Design the long member of the base of a seated patient's arm and leg trainer. It joins two crossbars and carries the mast. Measure x from the middle, z from the floor and y to the rear, with the mast's centre at y = 51.

- Mast flange: 90 × 130, on top at z = 68, four M8 at x = ±30, y = -3 and 105.
- Crossbars: 50 wide, z = 15 to 55, passing through at y = -305 and 293.
- Foremost levelling foot: y = -374, on a plate 30 long welded in at z = 15.
- Electrics tray: two M6 at x = 0, y = 137 and 197.
- A 10 mm cable grommet at (36, 222) and an M4 earth stud at (34, 150).
- Plastic covers 126 wide stand just above it.

When the machine is about to tip, all its 35 kg stands on the foremost foot. Indoors, wiped daily; 200 a year.

One part has to locate the mast, both crossbars and the front foot, so I fold it from a single laser-cut blank of 3 mm S235. The result is a channel 130 wide and open below, which leaves the bolts in reach. Its walls come down to z = 15.

Notches 50.6 wide, up to z = 55, take the crossbars with 0.3 play a side and set them for welding. They are also the weak section. With 343 N on the front foot, the moment at the notch's rear edge is 343 × 0.094 = 32 N·m. The skin and the 10 mm of wall left above the notch have about 281 mm³, so they see 115 MPa, before the welded-in crossbar helps.

Ahead of y = -338 the top slopes down to z = 36, so that a shoe meets a ramp and a low lip. From y = -351 the side walls turn inward, from 130 toward 90 wide, and hold the foot's plate between them. All holes are in the flat top.

CAD program (build123d, mm):

```python
"""Spine."""

import math
from build123d import *

base_top, base_under, base_sheet = 68, 15, 3
spine_w, spine_rear = 130, 330
nose_start, nose_side, nose_tip, nose_z, nose_w = -338, -351, -403, 36, 90
bar_w = 50
bar_top = 55
front_bar_y = -305
rear_bar_y = 293
weld_play = 0.3
mast_y = 51
flange_bolts = [(x, y) for x in (-30, 30) for y in (-54, 54)]
grommet_d = 10
tray_bolts = [(0, 137), (0, 197)]
spine_way = (36, 222)
base_earth = (34, 150)
clear = {2.5: 2.9, 3: 3.4, 4: 4.5, 5: 5.5, 6: 6.6, 8: 9, 10: 11}
CUT = Mode.SUBTRACT


def cos(degrees):
    return math.cos(math.radians(degrees))


def tan(degrees):
    return math.tan(math.radians(degrees))


def angle_of(x, y):
    return math.degrees(math.atan2(y, x))


def track(corners, inset=0, closed=True):
    """Lines and arcs through corners (x, y) or (x, y, radius), moved to their left by inset."""
    points, turns = [Vector(*c[:2]) for c in corners], []
    for k, corner in enumerate(corners):
        into, out = points[k] - points[k - 1], points[(k + 1) % len(points)] - points[k]
        if not closed:
            into, out = out if k == 0 else into, into if k == len(points) - 1 else out
        into, out = into.normalized(), out.normalized()
        half = angle_of(into.dot(out), into.cross(out).Z) / 2
        left = Vector(-into.Y - out.Y, into.X + out.X).normalized()
        at, way = points[k] + left * (inset / cos(half)), math.copysign(1, half)
        r = corner[2] - inset * way if len(corner) > 2 else 0
        back = r * tan(abs(half))
        turns.append([at - into * back, at + left * (way * r * (1 / cos(half) - 1)), at + out * back] if r > 0 else [at])
    edges = []
    for k, turn in enumerate(turns):
        if len(turn) == 3:
            edges.append(Edge.make_three_point_arc(*turn))
        ahead = turns[(k + 1) % len(turns)][0]
        if (closed or k < len(turns) - 1) and (ahead - turn[-1]).length > 1e-6:
            edges.append(Edge.make_line(turn[-1], ahead))
    return edges


def upward(edges):
    face = Face(Wire(edges))
    return face if face.normal_at().Z > 0 else -face


def outline(corners, inset=0):
    """The face inside rounded corners."""
    return upward(track(corners, inset))


def rod(d, z0, z1, on=Plane.XY, mode=Mode.ADD):
    """A round length from z0 to z1 on a plane's axis."""
    with BuildSketch(on.offset(z0)) as round_section:
        Circle(d / 2)
    extrude(round_section.sketch, amount=z1 - z0, mode=mode)


def block(xs, ys, zs, on=Plane.XY, mode=Mode.ADD, r=0):
    """A block between two values on each axis, its upright edges rounded by r."""
    corners = [(xs[0], ys[0], r), (xs[1], ys[0], r), (xs[1], ys[1], r), (xs[0], ys[1], r)]
    extrude(on.offset(zs[0]) * outline(corners), amount=zs[1] - zs[0], mode=mode)


def holes(d, places):
    """Round holes in the sketch at hand."""
    with Locations(*places):
        Circle(d / 2, mode=CUT)


def fold(flat, a, b, angle, t, r=None):
    """Bends sheet that lies t thick on a plane along its edge from a to b, up if the angle is positive.
    Gives the plane of the flange, which lies to the left of that edge: x along the edge, y away from it."""
    start, along = flat.from_local_coords(a), flat.from_local_coords(b) - flat.from_local_coords(a)
    edge = Plane(start, along, flat.z_dir)
    axis = Axis(start + flat.z_dir * (t + (r or t) if angle > 0 else -(r or t)), along * math.copysign(1, angle))
    revolve(edge * (Plane.XZ * outline([(0, 0), (along.length, 0), (along.length, t), (0, t)])), axis, abs(angle))
    return Plane((edge * Face.make_rect(1, 1)).rotate(axis, abs(angle)).center(), along, flat.z_dir.rotate(axis, abs(angle)))


def flange(plane, corners, t):
    extrude(plane * outline(corners), amount=t)


nose_pinch = angle_of(nose_side - nose_tip, (spine_w - nose_w) / 2)

t, half = base_sheet, spine_w / 2
flat, drop = half - 2 * t, base_top - 2 * t - base_under
dip = angle_of(nose_start - nose_tip, base_top - nose_z)
front, rear = nose_start + 2 * t * tan(dip / 2), spine_rear - 2 * t
top = Plane.XY.offset(base_top - t)

def under_nose(y):
    return (nose_start - y) * tan(dip) + t / cos(dip) + 0.3 - 2 * t

with BuildPart() as spine:
    with BuildSketch(top):
        with Locations((0, (front + rear) / 2)):
            Rectangle(2 * flat, rear - front)
        holes(clear[8], [(x, mast_y + y) for x, y in flange_bolts])
        holes(clear[6], tray_bolts)
    extrude(amount=t)
    # right side wall, notched for the crossbars, and its cheek along the nose
    wall = fold(top, (flat, rear), (flat, front), -90, t)
    end, notch = rear - nose_side, base_top - 2 * t - bar_top
    wide = bar_w / 2 + weld_play
    notches = [c for y in (front_bar_y, rear_bar_y) for c in (
        (rear - y + wide, drop), (rear - y + wide, notch, t), (rear - y - wide, notch, t), (rear - y - wide, drop))]
    flange(wall, [(0, 0), (rear - front, 0), (rear - front, 1), (end - 6, 1), (end, under_nose(nose_side - 3)), (end, drop), *notches, (0, drop)], t)
    cheek = fold(wall, (end, drop), (end, under_nose(nose_side - 3)), -nose_pinch, t)
    reach = (nose_side - nose_tip - t - 1.5) / cos(nose_pinch) - 2 * t * math.radians(nose_pinch)
    flange(cheek, [(0, 0), (drop - under_nose(nose_side - 3), 0), (drop - under_nose(nose_tip + t), reach), (0, reach)], t)
    mirror(about=Plane.YZ)
    for d, at in ((grommet_d, spine_way), (4, base_earth)):
        rod(d, 0, t, top.shift_origin((*at, base_top - t)), CUT)
    # the sloping nose with its lip, and the rear wall
    nose = fold(top, (flat, front), (-flat, front), -dip, t)
    run = (nose_start - nose_tip) / cos(dip) - 2 * t * (tan(dip / 2) + tan(45 - dip / 2))
    knee = (nose_start - nose_side) / cos(dip)
    edge = [(flat, 0), (flat, t), (half, t + 3), (half, knee), (nose_w / 2 + 1, run)]
    flange(nose, [*((flat + x, y) for x, y in edge), *((flat - x, y) for x, y in edge[::-1])], t)
    lip = fold(nose, (flat - nose_w / 2 - 1, run), (flat + nose_w / 2 + 1, run), dip - 90, t)
    block((0, nose_w + 2), (0, nose_z - base_under - 2 * t * tan(45 - dip / 2)), (0, t), lip)
    block((0, 2 * flat), (0, drop), (0, t), fold(top, (-flat, rear), (flat, rear), -90, t))

result = spine.part
```
